At the top of a steering tiller, a plastic cover with two push buttons has to be held on the end of a steel tube, 50 x 30 mm outside with a 2 mm wall. Two M4 screws come down through the cover, 36 mm to each side of the tube's axis along its wider side, and pull the cover's bosses onto this piece; the space inside the cover is 91 x 45 mm there, and a 5 mm lead comes up the tube. Allow for a knock of 100 N at one screw and for 300 pieces a year.

The screws lie 11 mm outside the tube, so the tube's end needs a flange. A 4 mm plate of S235 does it, laser-cut, tapped, welded on and coated with the tiller, its threads masked.

Four millimetres give the M4 threads one diameter of length, so no nuts are needed inside the cover. A 100 N knock on the 11 mm overhang gives 1.1 N m, and about 11 MPa across the 38 mm width.

The outline is 88 x 38 mm with 18 mm corners. It leaves more than 1 mm to the cover all round and stands 4 mm proud of the tube's long sides, where a weld can run. A 40 x 16 mm slot in the middle lies inside the tube's bore and lets the lead through with room to spare.

CAD program (FreeCAD, mm):

```python
"""Pod plate."""

import FreeCAD as App
import Part
from FreeCAD import Vector

SIDES = (-1, 1)  # left, right

POD_SCREW = 36
POD_PLATE_T = 4

plate = Part.makeBox(88, 38, POD_PLATE_T, Vector(-44, -19, 0))
corners = [e for e in plate.Edges if abs(e.CenterOfMass.z - POD_PLATE_T / 2) < 1e-6]
plate = plate.makeFillet(18, corners)

screw_holes = [Part.makeCylinder(2, POD_PLATE_T, Vector(s * POD_SCREW, 0, 0)) for s in SIDES]

slot_edges = [
    Part.LineSegment(Vector(-12, -8, 0), Vector(12, -8, 0)).toShape(),
    Part.Arc(Vector(12, -8, 0), Vector(20, 0, 0), Vector(12, 8, 0)).toShape(),
    Part.LineSegment(Vector(12, 8, 0), Vector(-12, 8, 0)).toShape(),
    Part.Arc(Vector(-12, 8, 0), Vector(-20, 0, 0), Vector(-12, -8, 0)).toShape(),
]
slot = Part.Face(Part.Wire(slot_edges)).extrude(Vector(0, 0, POD_PLATE_T))

result = plate.cut(screw_holes + [slot]).removeSplitter()
Part.show(result)
```
